The rod in our hand rivet gun pulls the jaws backward with up to 7.5 kN, and the snapped stems, up to 2.95 mm thick, have to fall out through it. Its front end is the datum.

At the front it screws into the jaw case, M12 × 1, and shoulders against the case at 14 mm. A jaw spring, 7.5 mm outside, needs a seat 10 mm deep in that end; a 5.0 mm tube runs through the spring and on into the rod. At the back a crosshead 16 mm thick, tapped M11 × 1 right through, seats at 83 mm. In between, the rod slides 12.6 mm in a reamed 13.5 mm guide, with a return spring of 15 mm inside diameter round it. Greased, no seals. 20,000 a year.

A hollow rod that slides and carries tension suits C45, turned, drilled from both ends, quenched and tempered, then ground and blackened.

The ground diameter is 13.44 mm, a 0.06 mm running fit in the guide. The bore is 5.2 mm: it takes the 5.0 mm tube, and two of the thickest stems can't lie side by side in it and jam. Its edge has a small lead-in for the tube.

Both threads end in reliefs so that the shoulders seat fully, and those reliefs set the strength. The front one is 10.6 mm across: 7,500 / 67 = 112 MPa. The rear one is 9.6 mm: 7,500 / 51 = 147 MPa. The spring's pocket is 8 mm wide and stops at 10 mm, short of the front relief at 12.5 mm. If it ran on beneath the relief, the stress there would rise to about 197 MPa.

The part in CadQuery (millimetres):

```python
"""Pull rod. Spent mandrels leave through its bore."""

from math import cos, radians, sin, sqrt
import cadquery as cq

PIVOT_Y, CROSS_Y = 27, 14.5  # bolts of the body and of the crosshead, from the axis
CRANK, LINK_L = 21, 66
SPREAD = 14  # each handle from the axis, as drawn
SPREAD_OPEN = 50
RELIEF_W = 1.5
RELIEF_DEPTH = 0.7
CHAMFER = 0.7
EDGE = 0.5
CASE_THREAD = 12
TAIL_THREAD = 11
GUIDE_D = 13.5
SLEEVE_FRONT = -43
SLEEVE_WALL = 7
CASE_L = 32
ROD_D = GUIDE_D - 0.06  # a running fit in the reamed guide
ROD_SPIGOT, POCKET_D, POCKET_DEPTH = 14, 8, 10  # the spring's pocket ends short of the thread's relief
ROD_BORE, LEAD_IN = 5.2, 0.3  # two mandrels of 2.45 pass side by side, two of 2.7 stay in file
CROSS_W = 16  # the crosshead's thickness, which the rear thread fills


def crank_pin(spread):
    return CRANK * cos(radians(spread)), PIVOT_Y + CRANK * sin(radians(spread))


def cross_x(spread):
    x, y = crank_pin(spread)
    return x + sqrt(LINK_L**2 - (y - CROSS_Y) ** 2)


CROSS_X = cross_x(SPREAD)
CASE_X = SLEEVE_FRONT + SLEEVE_WALL + CROSS_X - cross_x(SPREAD_OPEN)  # wide open, the case meets the sleeve's floor
ROD_X = CASE_X + CASE_L - ROD_SPIGOT
ROD_L = round(CROSS_X + CROSS_W / 2 - ROD_X, 2)


def half_section(points):
    """A closed outline through points (radius, z), to be revolved about Z."""
    return cq.Workplane("XZ").polyline(points).close()


def male_thread(d, shoulder, tip, relief=RELIEF_W):
    """Points (radius, z) of a fine thread from its relief at the shoulder to its chamfered tip."""
    way, r = (1 if tip > shoulder else -1), d / 2
    return [(r - RELIEF_DEPTH, shoulder), (r - RELIEF_DEPTH, shoulder + way * relief), (r, shoulder + way * relief),
            (r, tip - way * CHAMFER), (r - CHAMFER, tip)]


rod = half_section([
    (POCKET_D / 2, POCKET_DEPTH), (POCKET_D / 2, 0), *male_thread(CASE_THREAD, ROD_SPIGOT, 0)[::-1],
    (ROD_D / 2, ROD_SPIGOT), (ROD_D / 2, ROD_L - CROSS_W - EDGE), (ROD_D / 2 - EDGE, ROD_L - CROSS_W),
    *male_thread(TAIL_THREAD, ROD_L - CROSS_W, ROD_L), (ROD_BORE / 2, ROD_L),
    (ROD_BORE / 2, POCKET_DEPTH + LEAD_IN), (ROD_BORE / 2 + LEAD_IN, POCKET_DEPTH),
]).revolve(360, (0, 0, 0), (0, 1, 0))

result = rod
```
